- Carries a video antenna at the tail of a small quadcopter, pointing up and back, 30 to 45° from upright.
- Datum: on the lower deck, midway between two standoffs, y rearward, mm.
- The standoffs are 3.6 in diameter and 20 tall, at x = ±16. The part goes on from above before the upper deck is fitted, and stays on by its own grip.
- The upper deck's underside is at z = 20. Its rear edge is at y = 1 in the middle and y = 3.4 at the standoffs.
- The antenna's stem is 4 in diameter, and its lead comes from a board in front.
- Propellers sweep to x = ±21.
- It is hit in crashes and must bend, not break. Every gram counts.
- Yearly need: 3,000.

A part that must grip, bend and survive crashes wants a rubbery plastic, so I mould it in TPU. Two sleeves slide over the standoffs. Their bores narrow from 3.8 mm at the mouths to 3.3 mm at half height, so they start easily and then grip. The height of 19.9 mm leaves 0.1 mm under the upper deck.

Between the sleeves is a hollow bridge with a 1.6 mm roof, open to the front for the lead and to save mass. The roof starts to slope at y = 0.8, just under the deck's edge, and falls at 35°. The antenna tube stands square on that slope, so it leans back 35° and clears the deck. It is 6.6 mm outside and 6.5 mm long, with a flared foot. Its bore narrows from 3.9 mm at the mouth to 3.76 mm at the inner end, so it grips the 4 mm stem all along. A mouth of 4.4 mm would let the stem in more easily, but even at its inner end that bore would be 4.26 mm and nothing would hold the antenna: it could slide out in flight or in a crash and hang by its lead near the propellers.

The walls have draft. A slide forms the back of the tube. The leaning bore needs a loose core, drawn by hand along its own axis, which is bearable at 3,000 a year.

CAD program (CadQuery, mm):

```python
"""Antenna mount. A hollow bridge on two sleeves, with a leaning tube for the video antenna."""

from math import asin, atan2, cos, degrees, hypot, radians, sin, sqrt, tan
import cadquery as cq

STANDOFF_L = 20
END_POST_X = 16
DRAFT, GRIP_DRAFT = 1, 0.5  # for the moulds
MOUNT_H = STANDOFF_L - 0.1
MOUNT_CORNER = (11.1, 8.4)
MOUNT_LOBE_R = 3.35
MOUNT_FRONT_R = 47
MOUNT_CREST = 0.8  # where the roof starts to slope
ROOF_T, SKIRT_T, SKIRT_Z = 1.6, 1.3, 12
POCKET_X, POCKET_R = 15, 1
SLEEVE_D, SLEEVE_BORE_D, SLEEVE_TAPER = 5.4, 3.3, 1.5
ANTENNA_LEAN = 35  # back from upright
TUBE_Y, TUBE_L, TUBE_D, TUBE_BORE_D, FLARE_R = 5.8, 6.5, 6.6, 3.9, 2.4  # the bore grips a stem of 4

# directions from the post to where its lobe meets the slanted side and the hollow front
CORNER_DX, CORNER_DY = MOUNT_CORNER[0] - END_POST_X, MOUNT_CORNER[1]
SLANT = degrees(atan2(CORNER_DY, CORNER_DX) + asin(MOUNT_LOBE_R / hypot(CORNER_DX, CORNER_DY))) - 90
FRONT = -90 - degrees(asin(END_POST_X / (MOUNT_FRONT_R + MOUNT_LOBE_R)))

ROOF_SLOPE = tan(radians(ANTENNA_LEAN))
TUBE_FOOT_R = TUBE_D / 2 + TUBE_L * tan(radians(DRAFT))
# lengthwise through the tube, with y along its axis
TUBE_PLANE = cq.Plane(
    origin=(0, TUBE_Y, MOUNT_H - (TUBE_Y - MOUNT_CREST) * ROOF_SLOPE),
    xDir=(1, 0, 0),
    normal=(0, -1, ROOF_SLOPE),
)


def around_post(radius, angle):
    return END_POST_X + radius * cos(radians(angle)), radius * sin(radians(angle))


def slant_x(distance, y):
    """Where a line along the slanted side, this far from the post, reaches y."""
    return END_POST_X + (distance - y * sin(radians(SLANT))) / cos(radians(SLANT))


def slant_y(distance, x):
    return (distance - (x - END_POST_X) * cos(radians(SLANT))) / sin(radians(SLANT))


def image(point):
    return -point[0], point[1]


def over_roof(depth=0, reach=40):
    """All that lies above the antenna mount's roof, or above a surface that much below it."""
    y, z = MOUNT_CREST - depth * tan(radians(ANTENNA_LEAN / 2)), MOUNT_H - depth
    return (
        cq.Workplane("YZ")
        .polyline([(-reach, z), (y, z), (y + reach, z - reach * ROOF_SLOPE), (y + reach, z + reach), (-reach, z + reach)])
        .close()
        .extrude(reach, both=True)
    )


def mount_plan(height):
    shrink = (MOUNT_H - height) * tan(radians(DRAFT))
    lobe_r, rear = MOUNT_LOBE_R - shrink, MOUNT_CORNER[1] - shrink
    front_y = MOUNT_FRONT_R + shrink - sqrt((MOUNT_FRONT_R + MOUNT_LOBE_R) ** 2 - END_POST_X**2)
    start = around_post(lobe_r, FRONT)
    middle = around_post(lobe_r, (FRONT + SLANT) / 2)
    end = around_post(lobe_r, SLANT)
    corner = (slant_x(lobe_r, rear), rear)
    return (
        cq.Workplane("XY", origin=(0, 0, height))
        .moveTo(*image(start))
        .threePointArc((0, front_y), start)
        .threePointArc(middle, end)
        .lineTo(*corner)
        .lineTo(*image(corner))
        .lineTo(*image(end))
        .threePointArc(image(middle), image(start))
        .close()
        .val()
    )


def pocket_plan(height):
    """The hollow under the roof, open to the front."""
    grow = (SKIRT_Z - height) * tan(radians(DRAFT))
    wall = SKIRT_T + (MOUNT_H - SKIRT_Z) * tan(radians(DRAFT)) - grow
    side, rear = POCKET_X + grow, MOUNT_CORNER[1] - wall
    half = [
        (side, -2 * MOUNT_LOBE_R),
        (side, slant_y(MOUNT_LOBE_R - wall, side)),
        (slant_x(MOUNT_LOBE_R - wall, rear), rear),
    ]
    points = half + [image(p) for p in reversed(half)]
    return (
        cq.Sketch()
        .polygon(points + points[:1])
        .vertices("not <Y")
        .fillet(POCKET_R + grow)
        .reset()
        .moved(cq.Location(cq.Vector(0, 0, height)))
    )


def sleeves():
    top_r = SLEEVE_D / 2 + MOUNT_H * tan(radians(DRAFT))
    return (
        cq.Workplane("XZ", origin=(END_POST_X, 0, 0))
        .polyline([(0, 0), (SLEEVE_D / 2, 0), (top_r, MOUNT_H), (0, MOUNT_H)])
        .close()
        .revolve(360, (0, 0), (0, 1))
        .mirror("YZ", union=True)
    )


def antenna_tube():
    flare = FLARE_R * tan(radians(45 - DRAFT / 2))  # from the corner to the ends of the arc
    return (
        cq.Workplane(TUBE_PLANE)
        .moveTo(0, -ROOF_T)
        .lineTo(TUBE_D / 2, -ROOF_T)
        .lineTo(TUBE_FOOT_R + FLARE_R, 0)
        .lineTo(TUBE_FOOT_R + flare, 0)
        .tangentArcPoint(
            (TUBE_FOOT_R - flare * sin(radians(DRAFT)), flare * cos(radians(DRAFT))), relative=False
        )
        .lineTo(TUBE_D / 2, TUBE_L)
        .lineTo(0, TUBE_L)
        .close()
        .revolve(360, (0, 0), (0, 1))
    )


def antenna_bore():
    """It widens toward the mouth, from where its pin is drawn."""
    length = TUBE_L + ROOF_T
    inner_r = TUBE_BORE_D / 2 - length * tan(radians(GRIP_DRAFT))
    return (
        cq.Workplane(TUBE_PLANE)
        .polyline([(0, -ROOF_T), (inner_r, -ROOF_T), (TUBE_BORE_D / 2, TUBE_L), (0, TUBE_L)])
        .close()
        .revolve(360, (0, 0), (0, 1))
    )


def sleeve_bores():
    """The bores, which grip the standoffs at half height."""
    half, waist = MOUNT_H / 2, SLEEVE_BORE_D / 2
    mouth = waist + half * tan(radians(SLEEVE_TAPER))
    return (
        cq.Workplane("XZ", origin=(END_POST_X, 0, 0))
        .polyline([(0, 0), (mouth, 0), (waist, half), (mouth, MOUNT_H), (0, MOUNT_H)])
        .close()
        .revolve(360, (0, 0), (0, 1))
        .mirror("YZ", union=True)
    )


pocket = (
    cq.Workplane("XY")
    .placeSketch(pocket_plan(SKIRT_Z), pocket_plan(MOUNT_H))
    .loft(ruled=True)
    .cut(over_roof(ROOF_T))
)

result = (
    cq.Workplane(obj=cq.Solid.makeLoft([mount_plan(SKIRT_Z), mount_plan(MOUNT_H)], True))
    .cut(pocket)
    .union(sleeves())
    .cut(over_roof())
    .union(antenna_tube())
    .cut(antenna_bore())
    .cut(sleeve_bores())
)
```
